- Swing arm and gear housing of a floor robot's left drive wheel.
- Datum: wheel axle; positions are (rearward, up). Depth runs outboard from a plane 1 mm outside the tyre.
- Tyre: 68 mm across, 19 wide. Load 14 N.
- Pivot at (-65, -7.5), on 4 x 10 mm pins in seats 37 mm inboard and 18 outboard, which also limit the width. Swing: 24°.
- Motor: 28 mm can, inboard, at (-52, 11.5); 10 mm spigot, two M2.5 screws 16 mm apart.
- Gears on 2.5 x 15 mm pins at (-37.0, 10.9) and (-22.3, -2.0), tip radii 12.4 and 16.1; on the axle 18.2. They need 12.5 mm of depth.
- Axle: two 6 x 13 x 5 bearings.
- A spring pulls rearward with 15 N at (-60, 33), 8 mm outboard.
- Stops: one above the axle at (0, 23), 12.6 to 14.4 mm outboard, for the arm when up; one behind the spring's horn, 0.2 to 3 mm outboard, with its front face at -40.6 and its foot 27 up, for the arm when dropped.
- Drop switch: the dropped arm pushes its lever rearward. The lever is 3.5 mm wide, 4 mm inboard, with its tip at (-45, 25).
- A lid closes the outboard side, on three 2.2 x 6.5 mm tapping screws. Its blind holes take the gear pins' outer ends.
- Wheel torque 0.35 N m, 1.2 at stall. Dust and hair.
- 60,000 a year.

Gear centres, bearings and pivot must keep their places under load, so one stiff moulding in glass-filled nylon carries them all. A separate arm would add a joint between wheel and gears.

The case is a tub 14.5 mm deep with a 2 mm floor. Its outline wraps the gears with under a millimetre to spare. The pin holes are blind, so no pin can walk out.

The bearings sit in a boss that reaches 11 mm inboard, into the wheel, with a 1 mm shoulder between them. The tyre's middle is then 2 mm beyond the middle of the inner bearing, on which the tyre's load puts 14 N x 8/6 = 19 N. When the robot drives forward, the teeth press the wheel gear down with 0.35 N m / 17.6 mm = 20 N, 8.1 mm outboard of the outer bearing's middle. That adds 20 N x 8.1/6 = 27 N, so the inner bearing carries 46 N. At stall the teeth press with 68 N: 111 N on the inner bearing and 165 N on the outer one, counting upright forces only. Bearings of this size stand some 350 N at rest.

The pivot sleeve is 54 mm long, so that side loads on the tyre can't twist the arm much. A horn takes the spring: 15 N at 40.5 mm above the pivot presses the tyre down with 9 N, 65 mm behind it. Its 3.2 mm peg is bent by 15 N x 5 mm, about 23 MPa. A pad on top of the case meets the upper stop.

The model, in CadQuery:

```python
"""Left gearcase."""

import math
import cadquery as cq

DRAFT = 0.6
WALL = 2
ROOT_R = 0.6                                     # at the root of the bearings' boss
SMALL_PILOT = 1.7
SMALL_BOSS = 4.6
SIDES = (1, -1)                                  # both ways from a centre
STAGES = ((0.5, 12, 48), (0.6, 13, 52), (0.8, 12, 44))
CASE_DEPTH = 14.5
CASE_DRAFT = 0.9
GEAR_PIN_D = 2.5
GEAR_PIN_FLOOR = 0.8
GEAR_PIN_BOSS = 3.4
MOTOR_SCREWS = 8
WHEEL_D = 68
GEARCASE_X = 120                                 # the brief's plane, from the robot's middle; so count ARM_ENDS, SPRING_X, WHEEL_BEARINGS and DROP_SWITCH's first number
AXLE = (0, WHEEL_D / 2)
WHEEL_MOTOR, ARM_PIVOT, HORN = (-52, 45.5), (-65, 26.5), (-60, 67)
HORN_R = 3.5
ARM_PAD = 57
ARM_ENDS = (83.4, 137.6)
ARM_PIN_SEAT = 7
SPRING_X = 128
DROP_SWITCH = (116, -37)
GEARCASE_SCREWS = ((-65, 45.5), (-45.7, 26.9), (11, 52.8))
WHEEL_BEARINGS = (109, 115)


def polar(r, angle, centre=(0, 0)):
    return centre[0] + r * math.cos(math.radians(angle)), centre[1] + r * math.sin(math.radians(angle))


def bearing_of(a, b):
    return math.degrees(math.atan2(b[1] - a[1], b[0] - a[0]))


def meeting(a, ra, b, rb):
    """The point at ra from a and rb from b, left of the line from a to b."""
    d = math.dist(a, b)
    return polar(ra, bearing_of(a, b) + math.degrees(math.acos((ra * ra + d * d - rb * rb) / (2 * ra * d))), a)


def lobes(*circles, z=0):
    """The outline that a band takes round circles (centre, radius), given anticlockwise."""
    pairs = list(zip(circles, circles[1:] + circles[:1]))
    outs = [bearing_of(a, b) - math.degrees(math.acos((ra - rb) / math.dist(a, b))) for (a, ra), (b, rb) in pairs]
    first, r = circles[0]
    outline = cq.Workplane("XY", origin=(0, 0, z)).moveTo(*polar(r, outs[0], first))
    for k, (_, (b, rb)) in enumerate(pairs):
        start, end = outs[k], outs[k] + (outs[(k + 1) % len(outs)] - outs[k]) % 360
        outline = outline.lineTo(*polar(rb, start, b)).threePointArc(polar(rb, (start + end) / 2, b), polar(rb, end, b))
    return outline.close()


def cylinders(d, start, end, *places):
    """Straight round solids along z."""
    return cq.Workplane("XY", origin=(0, 0, start)).pushPoints(places).circle(d / 2).extrude(end - start)


def cones(d, start, end, *places, draft=DRAFT):
    """Round solids along z, of diameter d at start and narrower by the draft toward end."""
    height = abs(end - start)
    tip = d / 2 - height * math.tan(math.radians(draft))
    cone = cq.Solid.makeCone(d / 2, tip, height, cq.Vector(0, 0, start), cq.Vector(0, 0, math.copysign(1, end - start)))
    return cq.Workplane("XY").pushPoints(places).eachpoint(lambda loc: cone.moved(loc), True)


def centres(stage):
    return stage[0] * (stage[1] + stage[2]) / 2


SECOND_GEAR = polar(centres(STAGES[2]), 185, AXLE)
FIRST_GEAR = meeting(WHEEL_MOTOR, centres(STAGES[0]), SECOND_GEAR, centres(STAGES[1]))
WHEEL_MOTOR_SCREWS = [(WHEEL_MOTOR[0], WHEEL_MOTOR[1] + s * MOTOR_SCREWS) for s in SIDES]


def gearcase_plan(inset=0.0, z=0):
    return lobes((WHEEL_MOTOR, 15.5 - inset), (SECOND_GEAR, 18.7 - inset), (AXLE, 20.8 - inset), (FIRST_GEAR, 15.1 - inset), z=z)


def gearcase_loft(low_inset, low, high_inset, high):
    """The gearcase's plan, drafted between two heights."""
    wires = [gearcase_plan(inset, z).wires().val() for inset, z in ((low_inset, low), (high_inset, high))]
    return cq.Workplane(obj=cq.Solid.makeLoft(wires, True))


def gear_case():
    """The tub of a spur gearbox, with its motor face and screw bosses. Blind holes here and in the lid shut the pins in."""
    slope = math.tan(math.radians(CASE_DRAFT))
    arm_pad = (
        cq.Workplane("XY")
        .center(0, ARM_PAD - 5)
        .rect(12, 10)
        .extrude(CASE_DEPTH, taper=CASE_DRAFT)
    )
    room = (
        gearcase_loft(1.8 + (CASE_DEPTH - WALL) * slope, WALL, 1.8, CASE_DEPTH)
        .faces("<Z").edges().fillet(0.8)
    )
    pins = (FIRST_GEAR, SECOND_GEAR)
    return (
        gearcase_loft(0, 0, CASE_DEPTH * slope, CASE_DEPTH)
        .union(arm_pad)
        .cut(room)
        # screw bosses with their pilot holes
        .union(cones(SMALL_BOSS + 0.02 * CASE_DEPTH, 0, CASE_DEPTH, *GEARCASE_SCREWS))
        .cut(cones(SMALL_PILOT + 0.05, CASE_DEPTH, CASE_DEPTH - 7, *GEARCASE_SCREWS, draft=0.5))
        # motor face
        .cut(cylinders(10.1, 0, WALL, WHEEL_MOTOR))
        .cut(cylinders(2.7, 0, WALL, *WHEEL_MOTOR_SCREWS))
        # gear pins
        .union(cylinders(4.8, WALL, GEAR_PIN_BOSS, *pins))
        .cut(cylinders(GEAR_PIN_D - 0.02, GEAR_PIN_FLOOR, GEAR_PIN_BOSS, *pins))
    )


def make_left_gearcase():
    """The wheel's swing arm. x points rearward from the axle, y up from the floor, 34 below the brief's datum, and z outboard from the brief's plane."""
    body = gear_case()

    # pivot sleeve on a web, and the horn: the spring pulls its outer peg, and the inner one works the drop switch
    web = (
        lobes((ARM_PIVOT, 4.2), (WHEEL_MOTOR, 14)).extrude(3)
        .union(lobes((HORN, HORN_R), (WHEEL_MOTOR, 10)).extrude(3))
        .cut(gearcase_plan(1).extrude(3))
    )
    body = (
        body.union(web)
        .union(cones(3.2, 3, SPRING_X + 3 - GEARCASE_X, HORN))
        .union(cones(3.2, 0, DROP_SWITCH[0] - 2 - GEARCASE_X, HORN))
    )
    ends = [x - GEARCASE_X for x in ARM_ENDS]
    for root, end in zip((0, 3), ends):
        body = (
            body.union(cones(8.2, root, end, ARM_PIVOT))
            .cut(cylinders(3.96, end - math.copysign(ARM_PIN_SEAT, end), end, ARM_PIVOT))
        )
    # a bore that two core pins make; it is 2.7 where they meet
    for end in ends:
        body = body.cut(cones(2.7, 0, end, ARM_PIVOT, draft=-0.7))

    # two seats for 686 bearings, with a shoulder between them
    inner, outer = (x - GEARCASE_X for x in WHEEL_BEARINGS)
    boss_root = cq.selectors.BoxSelector(
        (AXLE[0] - 9.5, AXLE[1] - 9.5, -0.1), (AXLE[0] + 9.5, AXLE[1] + 9.5, 0.1), boundingbox=True
    )
    return (
        body.union(cones(17.4, 0, inner, AXLE))
        .edges(boss_root).fillet(ROOT_R)
        .cut(cylinders(12.97, inner, inner + 5, AXLE))
        .cut(cylinders(11.4, inner, 0, AXLE))
        .cut(cylinders(12.97, outer, 0, AXLE))
        .cut(cylinders(13.4, 0, WALL, AXLE))
        # chamfers of 30 degrees in the mouths of the bores
        .cut(cones(12.97, inner + 0.5, inner, AXLE, draft=-30))
        .cut(cones(12.97, -0.35, 0, AXLE, draft=-30))
    )


result = make_left_gearcase()
```
